A vehicle's 13 mm tether is potted in a metal socket. The piece asked for joins that socket to an eye plate, by which the whole fitting hangs, and lets the slack tether in on its way to the resin.

- Socket: anodised aluminium, 36 mm outside, with an M30 × 1 thread in its mouth. The resin begins 15 mm inside.
- Eye plate: stainless steel, 10 mm thick, with a 20.4 mm hole, held by a stainless M20 × 1.5 nut 10 mm thick.
- Pull: 1,470 N in use, about 12 mm off the axis, because the eye hangs to one side. The tether breaks at about 6,900 N, and this piece should outlast it.
- The tether moves where it enters and must not chafe.
- Sea water. Ten a year.

The load runs from nut to socket through a hollow stem, so the stem decides. The tether needs a 13.5 mm bore, and the thread's relief is 17.6 mm across: 100 mm² remain. Its section modulus is 350 mm³, so in use it sees 1,470 / 100 + 1,470 × 12 / 350 = 65 MPa, well below the yield of 6061-T6. In anodised aluminium it would be light and strong enough for that. At the tether's breaking load the same sum gives about 305 MPa, above the alloy's yield of 240 MPa: an aluminium stem would bend before the tether parts. So the piece is turned from duplex stainless steel 1.4462, without anodising. Its yield of 450 MPa is nearly 1.5 times the stress; a pull to 6,900 N must still confirm it. It weighs about 109 g, against 38 g in aluminium. The M30 thread and the flange's face beside it take an insulating jointing paste, as steel and the aluminium socket meet there in sea water. The M20 thread takes medium thread locker: wet, it keeps the stainless nut from seizing as it goes on, and cured, from working loose.

A 36 mm flange, 5 mm thick, continues the socket's outline and is the shoulder for both neighbours. On one side the M20 × 1.5 end is 23 mm long, enough for plate and nut with 3 mm to spare. On the other the M30 × 1 end reaches 11 mm into the socket and stops 4 mm short of the resin.

Where the tether enters, the bore's edge has a 1.5 mm radius against chafing.

The part in CadQuery (millimetres):

```python
"""Grip neck. Closes the socket. Its M20 x 1.5 end carries the eye under a nut.

Duplex stainless steel 1.4462. Insulating jointing paste parts it from the aluminium socket.

Z runs into the socket from the eye plate's face; the socket's mouth is at z = 5.
"""

import cadquery as cq

TETHER_D = 13
GRIP_R = 18
GRIP_NECK = 23
GRIP_BORE_R = TETHER_D / 2 + 0.25
GRIP_FROM = 5
GRIP_THREAD_R = 15
GRIP_THREAD_TO = 16

r, t, z = GRIP_BORE_R, GRIP_THREAD_R, GRIP_THREAD_TO
neck = (
    cq.Workplane("XZ")
    .moveTo(9, -GRIP_NECK)
    .lineTo(10, 1 - GRIP_NECK)
    .lineTo(10, -3.5)
    .lineTo(8.8, -3.5)
    .lineTo(8.8, 0)
    .lineTo(GRIP_R - 1, 0)
    .tangentArcPoint((GRIP_R, 1), relative=False)
    .lineTo(GRIP_R, GRIP_FROM - 0.5)
    .tangentArcPoint((GRIP_R - 0.5, GRIP_FROM), relative=False)
    .lineTo(t - 0.8, GRIP_FROM)
    .lineTo(t - 0.8, GRIP_FROM + 2.5)
    .lineTo(t, GRIP_FROM + 2.5)
    .lineTo(t, z - 0.7)
    .lineTo(t - 0.7, z)
    .lineTo(r, z)
    .lineTo(r, 1.5 - GRIP_NECK)
    .tangentArcPoint((r + 1.5, -GRIP_NECK), relative=False)
    .close()
    .revolve(360, (0, 0, 0), (0, 1, 0))
)

result = neck
```
